One housing holds a carrier's steering rack and its drive. Datum: the rack's axis in the vehicle's centre plane; x right, z up.

- Beam: a neck face 32 ahead, 29 × 14, with a spigot 26 × 10 × 3 and two M5 screws 16 apart.
- Rack liner: 36.08 outside, pressed in from the left, x −56 to 46.
- Stop pin: at x 0 from the neck's side, Ø6 with a Ø7.8 head, 16.5 long.
- Drive unit, also from that side: on a plate 102.4 × 50.4 × 3, centred at (−5.25, 35.75), outer face 21 ahead, four M3 screws. Gears of Ø31 at (3, 45) and Ø21.9 at (−6.3, 23.6) end in bearings 27 × 4 and 13 × 4, which start 11.5 behind the axis.

Height is limited to 73 above the axis. Loads: 250 N on top; 225 N across the rack, 147 left. Twenty yearly.

Gear centres, bearing seats and the rack's bore must agree with each other, so they belong in one piece of metal. At twenty a year I mill it from 6061-T6 billet in four set-ups and anodise it.

The block is 107 mm long, 42 wide and flat on top at 62.5. Below it is a half round of 21 mm radius, which leaves a 3 mm wall round the liner. The Ø36 bore stops 2 mm short of the right face, and the Ø33 lip left there stops the liner.

The drive's room is 32.5 mm deep, with both bearing seats in its floor. Behind the larger one a Ø26 port stays open, so a driver reaches the screw in the pinion's hub. The plate sits in a 3 mm rebate.

The side load makes 225 N × 147 mm = 33 N m at the neck. Over half the neck's width that asks 2.3 kN of clamping, which two M5 screws give. The roof is only 1.7 mm over the large gear.

CAD program (build123d, mm):

```python
"""Rack block."""

import math
from build123d import *

RACK_BACK = 76  # rack's axis behind the kingpins
LEAD = 0.4  # lead-in chamfer
WIDE_LEAD = 1  # lead-in of the liner's seat
PITCH = {3: 0.5, 4: 0.7, 5: 0.8, 6: 1}  # metric coarse threads
NECK_END = 44
SPIGOT_W = 10
SPIGOT_L = 3
NECK_SCREW_SPAN = 16
RACK_D = 32
STOP_D = 6
STOP_HEAD_D = 8
STOP_HEAD_H = 2.5
MODULE = 1.75
PRESSURE_ANGLE = 20
PINION_TEETH = 16
PINION_SHIFT = 0
PINION_W = 6
HUB_BEARING_OD = 27
HUB_L = 4
IDLER_TEETH = 10
IDLER_SHIFT = 0.35
BEARING_FLOAT = 0.25  # behind the hub's bearing
BEARING_OD = 13
BEARING_W = 4
BEARING_RELIEF_D, BEARING_RELIEF = 10, 1
GEAR_GAP = 0.5  # beside each gear's face
BLOCK_LEFT, BLOCK_RIGHT, BLOCK_W, BLOCK_TOP = -59, 48, 42, 62.5
SERVO_AT, PORT_D = (3, 45), 26  # the open port lies on the servo's axis
SADDLE_W, SADDLE_H = 33, 19  # meets the neck
SADDLE_BLEND = 10.5  # under the saddle
LINER_OD = 36
LIP_D, LIP_W = 33, 2  # stops the liner
ROOM_LEFT, ROOM_RIGHT, ROOM_LOW, ROOM_HIGH, ROOM_R = -47, 37, 21, 58, 5.5  # for the drive
PINION_ROOM_D, IDLER_ROOM_D = 31.6, 24
COVER_LEFT, COVER_RIGHT, COVER_LOW, COVER_HIGH = -56.5, 46, 10.5, 61
COVER_T = 3
COVER_R = 5.5
COVER_SCREWS = [(x, z) for x in (-51.5, 41.5) for z in (18, 53)]
COVER_THREAD_L = 6
COVER_SKIN = 1.5
SERVO_UP = 6.5
SERVO_DOWN = 17
SADDLE_END = RACK_BACK - NECK_END  # from the rack's axis
STOP_SEAT = SADDLE_END - SPIGOT_L - STOP_HEAD_H
LINER_RIGHT = BLOCK_RIGHT - LIP_W
ALPHA = math.radians(PRESSURE_ANGLE)


def involute(angle):
    return math.tan(angle) - angle


def centre_distance(teeth, shift):
    """Of two shifted gears, from the sums of their teeth and of their shifts."""
    wanted, angle = involute(ALPHA) + 2 * shift * math.tan(ALPHA) / teeth, ALPHA
    for _ in range(8):
        angle -= (involute(angle) - wanted) / math.tan(angle) ** 2
    return MODULE * teeth / 2 * math.cos(ALPHA) / math.cos(angle)


PITCH_LINE = RACK_D / 2 - MODULE
CENTRES = centre_distance(PINION_TEETH + IDLER_TEETH, PINION_SHIFT + IDLER_SHIFT)
IDLER_Z = PITCH_LINE + MODULE * (IDLER_TEETH / 2 + IDLER_SHIFT)
IDLER_X = SERVO_AT[0] - math.sqrt(CENTRES**2 - (SERVO_AT[1] - IDLER_Z) ** 2)
IDLER_AT = (IDLER_X, IDLER_Z)
POST_TOP = COVER_SKIN + GEAR_GAP + SERVO_DOWN
PINION_DEPTH = POST_TOP + SERVO_UP + GEAR_GAP
ROOM_DEPTH = PINION_DEPTH + PINION_W + GEAR_GAP
DOWN = (Align.CENTER, Align.CENTER, Align.MAX)


def bore(d, depth, lead=LEAD):
    Cylinder(d / 2, depth, align=DOWN, mode=Mode.SUBTRACT)
    if lead:
        Cone(d / 2, d / 2 + lead, lead, align=DOWN, mode=Mode.SUBTRACT)


def tapped_hole(d, depth):
    """A blind thread, drilled three pitches deeper."""
    bore(d, depth, 0)
    bore(d - PITCH[d], depth + 3 * PITCH[d], 0)


def bearing_seat(depth):
    bore(BEARING_OD, depth)
    bore(BEARING_RELIEF_D, depth + BEARING_RELIEF, 0)


def panel(left, right, low, high, radius):
    with BuildSketch() as outline:
        with Locations(((left + right) / 2, (low + high) / 2)):
            RectangleRounded(right - left, high - low, radius)
    return outline.sketch


def spigot_outline(play=0):
    with BuildSketch() as outline:
        SlotCenterToCenter(NECK_SCREW_SPAN, SPIGOT_W - play)
    return outline.sketch


def block_section(saddle):
    """Across the rack: flat on top, half round below; with the saddle where the neck meets it."""
    with BuildSketch() as section:
        Circle(BLOCK_W / 2)
        Rectangle(BLOCK_W, BLOCK_TOP, align=(Align.CENTER, Align.MIN))
        if saddle:
            Rectangle(SADDLE_END, SADDLE_H, align=(Align.MIN, Align.CENTER))
            fillet(section.vertices().group_by(Axis.Y)[0].sort_by(Axis.X)[-2], SADDLE_BLEND)
    return section.sketch


def drive_room():
    with BuildSketch() as room:
        add(panel(ROOM_LEFT, ROOM_RIGHT, ROOM_LOW, ROOM_HIGH, ROOM_R))
        with Locations(SERVO_AT):
            Circle(PINION_ROOM_D / 2)
        with Locations(IDLER_AT):
            Circle(IDLER_ROOM_D / 2)
    return room.sketch


def cover_outline(play=0):
    return panel(COVER_LEFT + play / 2, COVER_RIGHT - play / 2, COVER_LOW + play / 2, COVER_HIGH - play / 2, COVER_R)


inward = Plane.XZ.offset(-BLOCK_W / 2)  # the face toward the beam
with BuildPart() as block:
    extrude(Plane.YZ.offset(BLOCK_LEFT) * block_section(False), amount=BLOCK_RIGHT - BLOCK_LEFT)
    extrude(Plane.YZ * block_section(True), amount=SADDLE_W / 2, both=True)
    with Locations(Location((BLOCK_LEFT, 0, 0), (0, -90, 0))):
        bore(LINER_OD, LINER_RIGHT - BLOCK_LEFT, WIDE_LEAD)
        bore(LIP_D, BLOCK_RIGHT - BLOCK_LEFT, 0)
    extrude(inward * drive_room(), amount=ROOM_DEPTH, mode=Mode.SUBTRACT)
    extrude(inward * cover_outline(), amount=COVER_T, mode=Mode.SUBTRACT)
    with Locations(*[Location((x, BLOCK_W / 2 - COVER_T, z), (-90, 0, 0)) for x, z in COVER_SCREWS]):
        tapped_hole(3, COVER_THREAD_L)
    with Locations(Location((IDLER_X, BLOCK_W / 2 - ROOM_DEPTH, IDLER_Z), (-90, 0, 0))):
        bearing_seat(BEARING_W)
    with Locations(Location((SERVO_AT[0], BLOCK_W / 2 - ROOM_DEPTH, SERVO_AT[1]), (-90, 0, 0))):
        bore(HUB_BEARING_OD, HUB_L + BEARING_FLOAT)
        bore(PORT_D, BLOCK_W - ROOM_DEPTH, 0)
    extrude(Plane.XZ.offset(-SADDLE_END) * spigot_outline(), amount=SPIGOT_L, mode=Mode.SUBTRACT)
    with Locations(Location((0, SADDLE_END, 0), (-90, 0, 0))):
        bore(STOP_HEAD_D, SADDLE_END - STOP_SEAT, 0)
        bore(STOP_D, SADDLE_END, 0)
        with GridLocations(NECK_SCREW_SPAN, 0, 2, 1):
            bore(5, SADDLE_END, 0)

result = block.part
```
